This is the rear half of a toy robot's head, which stows in the chest. Datum: the head's stowing hinge; x up to the crown, y sideways, z rearward; mm.

- Face shell: meets it at z 0. Half widths 8 at x 5, 9.9 from x 9 to 22, 6.4 at x 28. One 2.3 × 8 screw at x 18.5, y 0, driven from the rear into the face. The face's screw boss, 4.8 diameter, enters this shell by 0.8.
- Neck stem along x, half of it in each shell: 6.4 diameter up to x 6.7; flange 9 diameter to x 8.8; end pilot 4.1 diameter to x 10.3.
- A wave washer 4.3 × 9 sits on the flange in a 0.6 gap and presses with 17 N.
- The flange has a lug 2 thick reaching y 6.5. The head turns 60° each way, and this shell ends one direction against 0.45 N m.
- Chest well: 20.8 wide, 30 high, 12.7 deep behind the hinge. A finger pushes on this shell to raise the head.

An open half shell in ABS, parted at z 0, moulds without slides, because neck seat, washer wall and stop all open toward the seam. Walls are 1.6 and the shell is 9.6 deep, which leaves about 3 mm in the well.

The neck runs in a half bore of 6.6. A cross rib 1.5 thick, starting at x 9.42, gives the washer its face and carries the pilot. A small ramp on the rib leads the washer into its gap as the shells close.

For the turn, a stop stands in the lug's path at 60°. The lug bears at about 5.6 mm radius, so 0.45 N m comes to 80 N there. The stop is a rib that runs into the outer wall. A solid block would be too thick to mould well: with the neck-end wall and the cross rib it would make a lump nearly 4 mm thick among walls of 1.6, which would sink on the visible back and hold up cooling. So the stop is cored from the seam side: its far side stands upright at y 0.7, and the face that the lug meets turns upright at y 2.4, z 6.3, just past the lug's tip, both with the usual draft. That leaves about 1.8 at the root and still needs no slide. The neck-end wall and the cross rib hold the rib at both ends, over about 5 mm² each, so 80 N shears it there with about 8 MPa, which ABS bears.

The screw's head sinks into a well. Two shallow grooves across the back are for looks.

CAD program (FreeCAD, mm):

```python
"""Helmet."""

import math
import FreeCAD as App
import Part
from FreeCAD import Vector

RIB = 1.5
DRAFT, LEAST_DRAFT = 0.8, 0.6
PLAY = 0.1
CLEAR_D, BOSS_D, WELL_D, WELL_BORE = 2.5, 4.8, 7.4, 4.9
SPIGOT, WELL_FLOOR = 0.8, 2.7
NECK_WASHER = (4.3, 9)
WASHER_GAP = 0.6
WASHER_RAMP = 0.5
NECK_TURN = 60
FLANGE_T = 2.1
NECK_D = 6.4
NECK_FLANGE_D = 9
NECK_L = 5
HEAD_PLAN = [(NECK_L, 0), (NECK_L, 8), (NECK_L + 4, 9.9), (22, 9.9), (28, 6.4), (28, 0)]     # x from the head's hinge
HEAD_DEPTH, HEAD_WALL, HEAD_SCREW, HELMET_VENTS = 9.6, 1.6, (18.5, 0), (9, 11.5)
NECK_FLANGE_X = NECK_L + HEAD_WALL + 0.12


def outline(points, level, inset=0):
    """A closed sketch through points (x, y), moved in by inset."""
    flat = [Vector(x, y, 0) for x, y in points]
    hand = math.copysign(1, sum(a.cross(b).z for a, b in zip(flat, flat[1:] + flat[:1])))
    corners = []
    for k, p in enumerate(flat):
        a = (p - flat[k - 1]).normalize()
        b = (flat[(k + 1) % len(flat)] - p).normalize()
        move = hand * inset / (1 + a.dot(b))
        corners.append(Vector(p.x - (a.y + b.y) * move, p.y + (a.x + b.x) * move, level))
    return Part.makePolygon(corners + corners[:1])


def lean(depth, draft=DRAFT):
    return abs(depth) * math.tan(math.radians(draft))


def prism(points, start, end, draft=DRAFT, inset=0, bevel=0):
    """A sketch at start, extruded up to end: it narrows by draft (grows, if negative), and its far edge has a bevel."""
    knee = end - bevel
    levels = [(start, inset), (knee, inset + lean(knee - start, draft))]
    if bevel:
        levels.append((end, levels[1][1] + bevel))
    return Part.makeLoft([outline(points, level, by) for level, by in levels], True, True)


def post(at, d, start, end, axis="z", draft=0):
    """A round post or bore, d across at start."""
    if draft:
        solid = Part.makeCone(d / 2, d / 2 - lean(end - start, draft), end - start)
    else:
        solid = Part.makeCylinder(d / 2, end - start)
    if axis == "x":
        solid.Placement = App.Placement(Vector(start, *at), App.Rotation(Vector(1, 1, 1), 120))
    else:
        solid.Placement = App.Placement(Vector(*at, start), App.Rotation())
    return solid


def rect(u0, u1, v0, v1):
    return [(u0, v0), (u1, v0), (u1, v1), (u0, v1)]


def whole(half):
    """An outline from its right half, which starts and ends on the middle line."""
    return half[1:-1] + [(x, -y) for x, y in half[-2:0:-1]]


def polar(at, radius, angle):
    return at[0] + radius * math.cos(math.radians(angle)), at[1] + radius * math.sin(math.radians(angle))


def extruded(points, along):
    return Part.Face(Part.makePolygon(points + points[:1])).extrude(along)


def shell(plan, outside, wall, ribs, bevel=2):
    """One half of a hollow limb, open at the seam, with ribs left standing in it."""
    room = prism(plan, -0.5, outside - wall, inset=wall, bevel=max(bevel - 0.6 * wall, 0))
    for solid in ribs:
        room = room.cut(solid)
    return prism(plan, 0, outside, bevel=bevel).cut(room)


def screw_well(body, at, outside):
    """Sinks a screw's head from the outside of a shell; the floor takes the boss's spigot."""
    body = body.fuse(post(at, WELL_D, 0, outside - 1.2, draft=-DRAFT)).removeSplitter()
    body = body.cut(post(at, WELL_BORE, WELL_FLOOR, outside + 4, draft=-DRAFT))
    body = body.cut(post(at, CLEAR_D, -1, outside))
    return body.cut(post(at, BOSS_D + PLAY, -1, SPIGOT))


def stem_seats(body, neck_d, start, flange_x, washer):
    """Half bores for a stem's neck, and for its pilot in the wall that the washer bears on."""
    behind = flange_x + FLANGE_T + WASHER_GAP
    body = body.cut(post((0, 0), neck_d + 2 * PLAY, start - 1, flange_x + 0.2, "x"))
    body = body.cut(post((0, 0), washer[0], behind - 0.3, behind + RIB + 0.2, "x"))
    y = washer[1] / 2 + 0.2
    washer_ramp = [Vector(behind - 0.2, -y, -2), Vector(behind + WASHER_RAMP, -y, 0), Vector(behind - 0.2, -y, 2)]
    return body.cut(extruded(washer_ramp, Vector(0, 2 * y, 0)))


def head():
    """One shell of the head, with the neck's bearing and one stop of its turn."""
    behind, clear = NECK_FLANGE_X + FLANGE_T + WASHER_GAP, NECK_FLANGE_D / 2 + 0.3
    lug_side = polar((0, 0), 1.05, NECK_TURN + 90)
    bend, far = polar(lug_side, NECK_FLANGE_D / 2 + 2.2, NECK_TURN), 0.7        # just past the lug's tip the stop turns upright, and so stays a rib
    stop = [polar(lug_side, clear, NECK_TURN), bend, (bend[0] + lean(HEAD_DEPTH - bend[1], LEAST_DRAFT), HEAD_DEPTH),
            (far - lean(HEAD_DEPTH - clear, LEAST_DRAFT), HEAD_DEPTH), (far, clear)]
    ribs = [prism(rect(behind, behind + RIB, -11, 11), -1, HEAD_DEPTH, -LEAST_DRAFT),
            extruded([Vector(NECK_L + 1, y, z) for y, z in stop], Vector(behind + 0.5 - (NECK_L + 1), 0, 0))]
    body = shell(whole(HEAD_PLAN), HEAD_DEPTH, HEAD_WALL, ribs)
    body = stem_seats(body, NECK_D, NECK_L, NECK_FLANGE_X, NECK_WASHER)
    return screw_well(body, HEAD_SCREW, HEAD_DEPTH)


helmet = head()
for x in HELMET_VENTS:
    helmet = helmet.cut(Part.makeBox(1.2, 11, 1.5, Vector(x, -5.5, HEAD_DEPTH - 0.5)))

result = helmet.removeSplitter()
Part.show(result)
```
